- Side cover for the wrist-bend belt in a robot's forearm.
- Datum: the wrist-bend axis on the gasket's outer face; x toward the elbow, y up.
- Forearm rim, as circles (x, y, radius) joined by tangents: (−22, 27, 22), (−8, −14, 36), (185, 943, 1000), (268, −46, 9), (268, 43, 9), (185, −945, 1000).
- Eight M3 threads, 3.5 mm inside that outline, near x = 2, 86, 166 and 260 on both long sides. The gasket is 0.8 mm thick.
- A raised collar on the forearm begins at x = 278.5.
- Pulleys at x = 0 and x = 130; the belt between them reaches 15.2 mm high, and nothing stands above 17.5 mm.
- Water spray and dust; removed for belt changes.
- Needed each year: 300.

This is a long, shallow lid, 321 × 112 mm, cast in sand from A356, with the rim faced and the outside painted.

The wall is 4 mm and the main dome 25 mm high. Its roof at 21 mm leaves 3.5 mm above the highest screw. The end at x = 277 stops 1.5 mm short of the collar.

A long rim on a soft gasket needs close support, so there are eight M3 screws, four on each long side. Each has a solid post inside and an 8 mm scallop outside, with its seat 6 mm above the rim.

The outside also has a raised swell 4 mm high, two small round pips and an oval dimple 2.5 mm deep. The inside follows swell and dimple, so the wall does not thicken there. Under the dimple the roof drops to 18.5 mm, still 3.3 mm above the belt.

CAD program (build123d, mm):

```python
"""Forearm near cover."""

import math
from collections import namedtuple
from types import SimpleNamespace as Sizes
from build123d import *

UP = (0, 0, 1)
DOWN = (0, 0, -1)
LEAD = 0.5  # lead-in on seats and spigots
Thread = namedtuple("Thread", "pitch clear head high key")
M = {3: Thread(0.5, 3.4, 5.5, 3, 2.5), 4: Thread(0.7, 4.5, 7, 4, 3), 5: Thread(0.8, 5.5, 8.5, 5, 4), 6: Thread(1, 6.6, 10, 6, 5), 8: Thread(1.25, 9, 13, 8, 6),
     16: Thread(1.5, 17, 24, 16, 14)}
WASHER, SMALL_WASHER = {3: (9, 0.8), 4: (12, 1), 5: (15, 1.2)}, {3: (6, 0.5), 4: (9, 0.8), 5: (10, 1), 8: (16, 1.6)}  # ISO 7093; ISO 7092 for M3, else ISO 7089
Ring = namedtuple("Ring", "pcd count m length start", defaults=(0,))  # a circle of screws
CUP_32 = Sizes(size=32, series="high-torque", ratio=100, efficiency=0.7, rated=178, peak=400, od=110, wide=14, teeth_d=81.28, deep=23.8, boss=52, boss_high=3.2, bore=26, hub=31.4, hub_high=6.2, grams=(445, 178, 267))  # it bears 433; the drive limits it
CUP_25 = Sizes(size=25, series="high-torque", ratio=100, efficiency=0.7, rated=87, peak=204, od=85, wide=10, teeth_d=63.5, deep=21.8, boss=40, boss_high=3, bore=20, hub=25.1, hub_high=5.2, grams=(210, 84, 126))
CUP_17 = Sizes(size=17, series="standard", ratio=50, efficiency=0.7, rated=16, peak=34, od=60, wide=6.5, teeth_d=43.18, deep=21.4, boss=27.2, boss_high=3.6, bore=11, hub=18.8, hub_high=4.6, grams=(75, 30, 45))
ROLLER_35 = Sizes(d=35, od=95, wide=15, split=66, sink=4.4, outer=Ring(83, 8, 4, 20, 22.5), inner=Ring(45, 8, 4, 30, 22.5), seal=(55, 72, 7), static=22.3, grams=(230, 390))
ROLLER_20 = Sizes(d=20, od=70, wide=12, split=41.5, sink=3.3, outer=Ring(57, 6, 3, 16), inner=Ring(28, 6, 3, 25), seal=(35, 47, 5), static=8.35, grams=(85, 205))
BALL = {"685": (5, 11, 5), "686": (6, 13, 5), "688": (8, 16, 5), "6801": (12, 21, 5), "6900": (10, 22, 6), "6901": (12, 24, 6)}
J2 = Sizes(name="J2", gear=CUP_32, roller=ROLLER_35, gap=45.5, hub=43, rim=77, floor=10, far_floor=10, pilot=90.02, flange=114, flange_top=16, seat=13, sleeve_bore=84,
           bearing=(90, 115, 13), grip=0.06, seal=7, cap=4, port=36, clamp=4, clamp_boss=26.5, tail="6801", head="6901", keys=(4, 4), end=(5, 12), tail_end=(5, 12, WASHER[5]),
           spline_screws=Ring(100, 12, 5, 30, 15), cup_screws=Ring(40, 8, 8, 20), sleeve_screws=None)
J3 = Sizes(name="J3", gear=CUP_25, roller=ROLLER_35, gap=52.5, hub=50, rim=76, floor=9, far_floor=10, pilot=86, flange=102, flange_top=14, seat=12, sleeve_bore=65,
           bearing=(70, 86, 8), grip=0.05, seal=5, cap=4, port=27, clamp=3, clamp_boss=19.5, tail="688", head="6900", keys=(2, 3), end=(4, 10), tail_end=(5, 8, SMALL_WASHER[5]),
           spline_screws=Ring(75, 12, 4, 20), cup_screws=Ring(30, 8, 6, 16), sleeve_screws=Ring(94, 12, 4, 12, 15))
J5 = Sizes(name="J5", gear=CUP_17, roller=ROLLER_20, gap=34, hub=32, rim=49, floor=7, far_floor=8, pilot=64, flange=77, flange_top=11, seat=9, sleeve_bore=45,
           bearing=(50, 65, 7), grip=0.03, seal=4, cap=4.5, port=19, clamp=3, clamp_boss=13, tail="685", head="688", keys=(2, 2), end=(3, 8), tail_end=(3, 5, SMALL_WASHER[3]),
           spline_screws=Ring(54, 12, 3, 16), cup_screws=Ring(19, 6, 3, 12), sleeve_screws=Ring(70, 8, 3, 10, 22.5))
for joint in (J2, J3, J5):
    joint.top = joint.seat + joint.gear.wide  # the circular spline's outer face
    joint.web = joint.seat - joint.gear.deep  # where the flexspline bears on the hub
    joint.depth = joint.seal + joint.bearing[2]  # of the hub's bearing seat
    joint.far_seat = joint.roller.seal[2] + 0.3  # the depth of the far seal's seat
    joint.pulley = joint.top + BALL[joint.head][2] + 3
FORE_RIM = [(-22, 27, 22), (-8, -14, 36), (185, 943, 1000), (268, -46, 9), (268, 43, 9), (185, -945, 1000)]
FORE_CROWN = [(-15, 21, 14), (-4, -10, 26), (185, 957, 1000), (264, -34, 7), (264, 31, 7), (185, -959, 1000)]
SWELL = [(83, -34, 10), (260, -32, 12), (256, 24, 15), (255, -240, 277)]
FORE_COVER = Sizes(rim=FORE_RIM, crown=FORE_CROWN, joint=J5, high=25, m=3, seat=6, length=12,
                   screws=[(x, z) for x in (2, 86, 166, 260) for z in (-60, 60)], bosses=[])
DIMPLE, DIMPLE_SIZE, PIPS, PIP_R = (62, -7), (17, 12), [(91, 20), (119, 20)], 6
COVER_WALL = 4


def tangents(circles, inset=0.0):
    """The arcs (start, middle, end, radius) of an outline, anticlockwise, drawn `inset` inside itself."""
    normals, arcs = [], []
    for (x1, y1, r1), (x2, y2, r2) in zip(circles, circles[1:] + circles[:1]):
        normals.append(math.atan2(y2 - y1, x2 - x1) - math.acos((r1 - r2) / math.hypot(x2 - x1, y2 - y1)))
    for k, (x, y, r) in enumerate(circles):
        a, turn = normals[k - 1], (normals[k] - normals[k - 1]) % math.tau - math.tau * (r < 0)
        radius = max(r - inset, 1.5) if r > 0 else r - inset
        back = (radius - r + inset) / math.cos(turn / 2) if r > 0 else 0
        x, y = x - back * math.cos(a + turn / 2), y - back * math.sin(a + turn / 2)
        arcs.append((*((x + radius * math.cos(t), y + radius * math.sin(t)) for t in (a, a + turn / 2, a + turn)), radius))
    return arcs


def outline(circles, inset=0.0):
    arcs, edges = tangents(circles, inset), []
    for (start, middle, end, _), following in zip(arcs, arcs[1:] + arcs[:1]):
        edges += [Edge.make_three_point_arc(start, middle, end), Edge.make_line(end, following[0])]
    return Wire(edges)


def curve(controls, count=7):
    """Even steps along a Bezier curve."""
    n = len(controls) - 1
    return [tuple(sum(math.comb(n, i) * t ** i * (1 - t) ** (n - i) * c[k] for i, c in enumerate(controls)) for k in range(len(controls[0])))
            for t in (s / (count - 1) for s in range(count))]


def slab(circles, levels, plane=Plane.XZ, ruled=True):
    """A loft of one outline through levels (height, inset). On the XZ plane heights run toward the near side."""
    return Solid.make_loft([plane.offset(high) * outline(circles, inset) for high, inset in levels], ruled)


def on_rim(circles, inset, points):
    """Points moved onto the line that runs `inset` inside an outline."""
    rim = outline(circles, inset)
    return [(round(p.X, 1), round(p.Y, 1)) for p in (rim.closest_points(Vertex(x, y, 0))[0] for x, y in points)]


def turned(profile, at=(0, 0, 0), way=UP):
    """A solid of revolution from (diameter, height) corners."""
    face = Face(Wire.make_polygon([(d / 2, 0, z) for d, z in profile]))
    return Solid.revolve(face, 360, Axis.Z).transform_shape(frame(at, way).reverse_transform)


def frame(at, way):
    """The plane at a point that looks along `way`."""
    return Plane(at, x_dir=(0, 0, 1) if way[0] and way[1] else (0, 1, 0) if way[0] else (1, 0, 0), z_dir=way)


def peg(at, way, d, long, end=None):
    return turned([(0, 0), (d, 0), (end or d, long), (0, long)], at, way)


Bore = namedtuple("Bore", "name at way d depth cored island over fit", defaults=(0, 0, 0, False))  # over: stock above the mouth
Holes = namedtuple("Holes", "name points way d depth m thread over flat", defaults=(0, 0, 0, False))


def cleared(name, points, way, m, depth):
    return Holes(name, points, way, M[m].clear, depth + 0.5)


def cutters(feature):
    """What a feature takes away."""
    f = feature
    if isinstance(f, Bore):
        mouth = [(f.d, -LEAD), (f.d + 2 * LEAD, 0)] if f.fit else [(f.d, 0)]
        above = [(mouth[-1][0], f.over)] if f.over else []
        return [turned([(f.island, -f.depth), (f.d, -f.depth), *mouth, *above, (f.island, f.over)], f.at, f.way)]
    thread = [(f.d, -f.thread), (f.m, -f.thread)] if f.m else []
    return [turned([(0, -f.depth - (0 if f.flat else 0.3 * f.d)), (f.d, -f.depth), *thread, (f.m or f.d, f.over + 0.2), (0, f.over + 0.2)], p, f.way) for p in f.points]


def machine(features):
    """Cuts the features from the part that is being built."""
    for feature in features:
        add(cutters(feature), mode=Mode.SUBTRACT, clean=False)


def cover_screws(cover):
    return on_rim(cover.rim, cover.m + 0.5, cover.screws)


BOSS_HIGH, SWELL_HIGH, DIMPLE_DEEP = 3.5, 4, 2.5


def dome(cover, wall=0.0, below=0.0):
    """From the rim's outline over to the crown's. With a wall: the room under it."""
    wires = []
    for high, blend, inset, drop in curve([(0, 0, 1, 0), (0.5, 0.045, 1, 0), (0.88, 0.1, 1.1, 0.9), (1, 1, 0.4, 1)], 8):
        circles = [tuple(a + (b - a) * blend for a, b in zip(p, q)) for p, q in zip(cover.rim, cover.crown)]
        wires.append(Plane.XY.offset(high * cover.high - drop * wall - below * (1 - high)) * outline(circles, inset * wall))
    return Solid.make_loft(wires)


def button(x, y, r, low, top, edge):
    return turned([(0, low), (2 * r + 1, low), (2 * r, top - edge), (2 * r - 0.8 * edge, top - 0.3 * edge), (2 * r - 2.4 * edge, top), (0, top)], (x, y, 0))


def dish(a, b, low, high):
    """An oval dimple."""
    return Solid.make_loft([Plane((*DIMPLE, z)) * Wire.make_ellipse(a - less, b - less) for z, less in ((low, 5), ((low + high) / 2, 1.5), (high, -1))])


def cover_cuts(cover, hand):
    points, m = [(x, hand * y) for x, y in cover_screws(cover)], cover.m
    return [cleared("screw holes", [(x, y, 0) for x, y in points], DOWN, m, cover.seat + 1),
            Holes("scallops", [(x, y, cover.seat) for x, y in points], UP, 2 * m + 2, 0, over=cover.high - cover.seat, flat=True)]


def handed(shape, hand):
    """hand: 1 for the near side, -1 for the far side"""
    return shape if hand > 0 else shape.mirror(Plane.XZ)


def cover_room(cover, hand):
    top, inner = cover.high, cover.high - COVER_WALL
    with BuildPart() as room:
        add(dome(cover, COVER_WALL, 0.5))
        add([peg((x, y, -1), UP, 4 * cover.m, top + 1, 4 * cover.m + 2) for x, y in cover_screws(cover)], mode=Mode.SUBTRACT)
        for x, y, r in cover.bosses:
            add(button(x, y, r - COVER_WALL, inner - 2, inner + BOSS_HIGH, 1.5))
        if cover is FORE_COVER:
            add(slab(SWELL, [(inner - 4, 5), (inner + SWELL_HIGH, 15)], Plane.XY))
            add(dish(DIMPLE_SIZE[0] + 3, DIMPLE_SIZE[1] + 3, inner - DIMPLE_DEEP, inner + 1), mode=Mode.SUBTRACT)
    return handed(room.part, hand)


def cover_skin(cover, hand):
    top = cover.high
    with BuildPart() as shell:
        add(dome(cover))
        for x, y, r in cover.bosses:
            add(button(x, y, r, top - 3, top + BOSS_HIGH, 2))
        if cover is FORE_COVER:
            add(slab(SWELL, curve([(top - 4, 0.5), (top + SWELL_HIGH - 1, 4), (top + SWELL_HIGH, 14)], 5), Plane.XY, False))
            add([button(x, y, PIP_R, top - 2, top + 2, 1.5) for x, y in PIPS])
            add(dish(*DIMPLE_SIZE, top - DIMPLE_DEEP, top + 0.5), mode=Mode.SUBTRACT)
    return handed(shell.part, hand)


cover = FORE_COVER
hand = 1

with BuildPart() as part:
    add(cover_skin(cover, hand))
    add(cover_room(cover, hand), mode=Mode.SUBTRACT)
    machine(cover_cuts(cover, hand))

result = part.part
```
